A camera shelf on a robot's hand has to come off with the camera still on it, by screws reached from behind the hand's upright plate, and this part links the two. The datum is the corner between the plate's front face and its top edge: the plate is 76 mm wide and 12 mm thick, with two M4 clearance holes 60 mm apart, 6 mm below the edge, for 20 mm screws. The 5 mm shelf lies level on the edge, with two countersunk M4 holes 30 mm apart, 6 mm in front of the face, for 12 mm screws. Shelf, camera and fittings weigh 1.1 kg, with about 0.6 N m of tipping moment at rest; allow three times that in motion. Output is 150 a year.

Both rows of holes lie 6 mm from the corner, so a 12 mm square bar puts every thread in the middle of its section. It is sawn from 6061-T6 to the plate's full width of 76 mm, then drilled and tapped in a jig.

The two pairs of M4 threads run at right angles. Along the bar they lie 15 mm apart, so they never meet. The holes go right through, which makes tapping easy and leaves room for the screws' ends: 7 mm of thread is used from above and 8 mm from behind.

In motion the moment is 1.8 N m. The bar's front edge is 6 mm from the shelf's screws, so they carry 1,800 / 6 = 300 N together, or 150 N each. That is light for M4 in aluminium.

The model, in CadQuery:

```python
"""Shelf bar."""

import cadquery as cq

TOOL_PLATE_W = 76
SHELF_BAR_SIDE = 12
SHELF_BAR_TOP_SCREWS = 30
SHELF_BAR_BACK_SCREWS = 60


def make_shelf_bar():
    """Lets the shelf go on with its camera, by two screws from behind the tool plate.

    Drawn on end, with z along the bar: the plate is on its -x side, the shelf on its +y side, and the datum corner at x = -6, y = 6.
    """
    middle = (0, 0, TOOL_PLATE_W / 2)
    return (
        cq.Workplane("XY")
        .box(SHELF_BAR_SIDE, SHELF_BAR_SIDE, TOOL_PLATE_W, centered=(True, True, False))
        .faces(">Y")
        .workplane(origin=middle)
        .pushPoints([(0, s * SHELF_BAR_TOP_SCREWS / 2) for s in (-1, 1)])
        .hole(4)
        .faces("<X")
        .workplane(origin=middle)
        .pushPoints([(0, s * SHELF_BAR_BACK_SCREWS / 2) for s in (-1, 1)])
        .hole(4)
    )


result = make_shelf_bar()
```
